Each of a rover's four drum wheels needs a web between its hub and its drum. The drum is a plywood tube with a rebate of 265 mm bore, 25 mm deep, at its inner edge; the web is glued in against the rebate's shoulder and must leave the outer 7 mm free for the hub's flange. The hub has a 24 mm barrel and a 76 mm flange with six M5 threads on a 60 mm circle, and a 76 mm clamp ring goes on the other side. The web carries 122 N of wheel load acting 60 mm to one side of it, 73 N sideways at the 138 mm tread radius in turns, and 16 N m of drive torque. Four a year, dry ground, low weight.

Plywood glues well to a plywood drum and can be routed without any tooling, so the web is an 18 mm disc. That fills the rebate and leaves the 7 mm recess. Its diameter is 264.8 mm, which gives 0.1 mm of glue gap all round.

To save weight, three windows are cut between radii of 42 and 114 mm, with 18 mm corners. The inner radius keeps 4 mm of wood beyond the hub's flange, and the outer one leaves an 18 mm rim for the glue joint. Between them stand three spokes 46 mm wide, each with a 22 and a 30 mm hole.

The spoke is weakest at the 30 mm hole. The windows' round corners widen it there, so that 10 mm of wood is left on each side of the hole, 20 mm in all. Wheel load and side force together give 7.3 + 10.1 = 17.4 N m. If one spoke took all of it, the stress would be 16 MPa. Knocks go higher and should be tested.

The centre hole is 24.2 mm, and six 5.5 mm holes take the hub's screws.

CAD program (CadQuery, mm):

```python
"""Wheel disc."""

import math
import cadquery as cq

CLEAR = {3: 3.4, 4: 4.5, 5: 5.5, 6: 6.6, 8: 9}
WHEEL_D = 276
TREAD_T = 1.5
DRUM_T = 4
DRUM_D = WHEEL_D - 2 * TREAD_T
DISC_D = DRUM_D - 2 * DRUM_T - 0.2
PLY = 18
SPOKE_W = 46
SPOKE_HOLES = ((56, 22), (100, 30))
WINDOW_R = (42, 114)
WINDOW_CORNER = 18
HUB_D = 24
HUB_CIRCLE = 60
HUB_PILOT_HOLE = HUB_D + 0.2


def polar(r, angle):
    return r * math.cos(math.radians(angle)), r * math.sin(math.radians(angle))


HUB_SCREWS = [polar(HUB_CIRCLE / 2, 30 + 60 * k) for k in range(6)]

windows = cq.Workplane("XY").circle(WINDOW_R[1]).circle(WINDOW_R[0]).extrude(PLY)
spoke = cq.Workplane("XY").box(DISC_D / 2, SPOKE_W, PLY, centered=(False, True, False))
for k in range(3):
    windows = windows.cut(spoke.rotate((0, 0, 0), (0, 0, 1), 120 * k))
windows = windows.edges("|Z").fillet(WINDOW_CORNER)

disc = cq.Workplane("XY").circle(DISC_D / 2).extrude(PLY).cut(windows)
for r, d in SPOKE_HOLES:
    disc = (
        disc.faces(">Z")
        .workplane(origin=(0, 0, 0))
        .polarArray(r, 0, 360, 3)
        .hole(d)
    )
disc = disc.faces(">Z").workplane(origin=(0, 0, 0)).hole(HUB_PILOT_HOLE)
disc = (
    disc.faces(">Z")
    .workplane(origin=(0, 0, 0))
    .pushPoints(HUB_SCREWS)
    .hole(CLEAR[5])
)

result = disc
```
